- Keeps spilt samples off a centrifuge motor that stands up through the floor of its bowl.
- Datum: the motor's top face, on its axis.
- Motor: 42 mm across, with an 8 mm shaft journal. Two M3 threads, 6 mm deep, lie 16 mm either side of the axis.
- Above: a 21 mm hub turns at 12,000 rpm, its underside 3.5 mm up.
- Below: the bowl's neck, 50 mm bore and 54 mm outside, ends 11.5 mm down. The bowl's floor is 17.5 mm down.
- The motor floats on rubber and sways against the neck.
- Cooling air must pass between neck and cap.
- Warm motor, blood, water, ethanol. 4,000 a year.

The cap has to shed liquid outside the neck without touching it. I make it an inverted cup, about 64 mm across, whose skirt ends 14.5 mm below the motor's face. That overlaps the neck by 3 mm and stays 3 mm above the bowl's floor. Round the neck about 3.2 mm remains free, for the motor's sway and for the air.

The top is 2 mm thick, which leaves 1.5 mm under the spinning hub. The shaft hole is 10 mm, so the journal has 1 mm all round. The hub covers that gap from above, but not against liquid that lies on the cap: the top is flat, and through a flush hole a spill could run down the journal into the motor. So a raised collar rings the hole, 13 mm outside and 0.8 mm high, and the spill leaves over the cap's lower, rounded edge instead. The collar leaves 0.7 mm under the hub. Cap and hub both ride on the motor, so its sway doesn't close that gap. Two 3.4 mm holes take M3 screws into the motor, and their heads sit outside the hub's radius.

Glass-filled nylon stands the motor's warmth. The part moulds in a plain two-plate tool: walls are an even 2 mm, the low collar's 1.5 mm, the skirt has 1 degree of draft, and the parting line runs round its edge. The top corner is rounded to 6 mm.

The part in FreeCAD (millimetres):

```python
"""Motor cap."""

import math
import FreeCAD as App
import Part
from FreeCAD import Vector

DRAFT = 1
CLEAR_3 = 3.4
MOTOR_SCREW_R = 16
JOURNAL_D = 8
CAP_R = 32
CAP_H = 16.5
CAP_T = 2
CAP_COLLAR_D = 13
CAP_COLLAR_H = 0.8  # leaves 0.7 under the hub


def lean(height, angle=DRAFT):
    return height * math.tan(math.radians(angle))


def post(diameter, top, bottom):
    height = top - bottom
    return Part.makeCone(diameter / 2 + lean(height), diameter / 2, height, Vector(0, 0, bottom))


def hole(radius, x=0):
    return Part.makeCylinder(radius, 3 * CAP_T, Vector(x, 0, -CAP_T))


cap = post(2 * CAP_R, CAP_T, CAP_T - CAP_H)
top_edge = max(cap.Edges, key=lambda e: e.CenterOfMass.z)
cap = cap.makeFillet(6, [top_edge])
bottom_face = min(cap.Faces, key=lambda f: f.CenterOfMass.z)
cap = cap.makeThickness([bottom_face], -CAP_T, 1e-4)
cap = cap.fuse(post(CAP_COLLAR_D, CAP_T + CAP_COLLAR_H, CAP_T / 2))  # keeps liquid on the top out of the shaft hole
cap = cap.cut([
    hole(JOURNAL_D / 2 + 1),
    hole(CLEAR_3 / 2, MOTOR_SCREW_R),
    hole(CLEAR_3 / 2, -MOTOR_SCREW_R),
])

result = cap
Part.show(result)
```
